A delivery robot needs an outer band round its front that passes any touch to a sliding carrier inside. Take x to the right, y forward and z up from the floor, with the origin midway between the drive wheels. The body above is 480 x 500 mm in plan with 190 mm corners, and its front shell ends at z = 127. The rear shell starts at y = 27.5 and runs rearward.

The band is held by four plastic blocks, 30 mm wide, at z = 94 to 104. Their outer faces lie at radius 199.5 about (±50, 68), at 22° and 78° from the x axis on each side. Band and carrier retreat 8 mm together and may touch neither shell. At worst the drives push the band against an obstacle with 364 N. The robot crosses 6 mm sills indoors; 300 bands are needed a year.

The band must be light, smooth and one piece round both corners. At 300 a year, vacuum forming in 6 mm ABS sheet suits that: a closed cap is drawn over a form, and a router cuts away its roof and back along the body's outline. The walls lean in 2° so that the cap leaves the form. The cap's skin, about 203,000 mm², is 2.1 times its footprint of 97,000 mm², so the sheet thins from 6 mm to about 2.9 mm on average, close to the 3 mm drawn; 3 mm sheet would end at 1.4 mm. That average counts the roof, which is cut away. The walls come out thinner than the roof: if its flat 81,000 mm² stayed 4 mm thick, they would average only 2.1 mm. So the hot sheet is first blown into a bubble, which thins the roof too, and the walls are to be measured on the first caps.

It runs from z = 32, well over the sills, to z = 124. That leaves 3 mm under the front shell, so the top edge slides beneath it. The form ends at z = 121, and a roof still 6 mm thick would touch the shell at z = 127, so the router also skims the top edge down to z = 124. The lower edge stands 15 mm proud at the sides and 23 mm in front, so 15 mm remain after the 8 mm retreat. The ends are closed and stop at y = 48; pushed back, they are still 12.5 mm from the rear shell.

At the blocks' top the inner radius is 205 − 3 − 72 × tan 2° = 199.5 mm, so they meet the wall there; below, the glue fills a gap that grows to 0.35 mm as the wall leans away. Whether the span between the front blocks takes 364 N in the middle is to be tested.

CAD program (CadQuery, mm):

```python
"""Bumper."""

import math
import cadquery as cq

WIDTH, LENGTH, CORNER = 480, 500, 190
WALL = 3  # ABS, after forming
APRON_Z = 127
DRAFT = 2  # degrees; the formed walls lean in
BUMPER_PROUD, BUMPER_TRAVEL, BUMPER_END_Y = 15, 8, 48
BUMPER_Z0, BUMPER_Z1, BUMPER_SLOPE, BUMPER_BLEND, BUMPER_END_R = 32, 124, 16, 12, 7
RIGHT = (1, 0, 0)


def plan(offset):
    """The body's outline, grown by offset."""
    return (
        cq.Sketch()
        .rect(WIDTH + 2 * offset, LENGTH + 2 * offset)
        .vertices()
        .fillet(CORNER + offset)
        .reset()
    )


def bumper_form(depth=0, below=0):
    """The bumper as a solid, so far under its skin."""
    lean, top = math.tan(math.radians(DRAFT)), BUMPER_Z1 - depth
    body = (
        cq.Workplane("XY", origin=(0, BUMPER_TRAVEL, BUMPER_Z0 - below))
        .placeSketch(plan(BUMPER_PROUD - depth + below * lean))
        .extrude(top - BUMPER_Z0 + below, taper=DRAFT)
        .faces(">Z")
        .edges()
        .chamfer(BUMPER_SLOPE - depth * (2 - math.sqrt(2)))
    )
    rims = body.edges().filter(
        lambda edge: abs(edge.startPoint().z - edge.endPoint().z) < 0.01
        and edge.Center().z > BUMPER_Z0 + 1
    )
    body = rims.fillet(BUMPER_BLEND - depth)
    back = cq.Plane((0, BUMPER_END_Y + depth, BUMPER_Z0), RIGHT, (0, 1, -lean))
    body = body.intersect(cq.Workplane(back).rect(1000, 1000).extrude(1000))
    return body.faces("<Y").edges("not <Z").fillet(BUMPER_END_R - depth)


result = (
    bumper_form()
    .cut(bumper_form(WALL, 5))
    .cut(cq.Workplane("XY").placeSketch(plan(0)).extrude(APRON_Z))
)
```
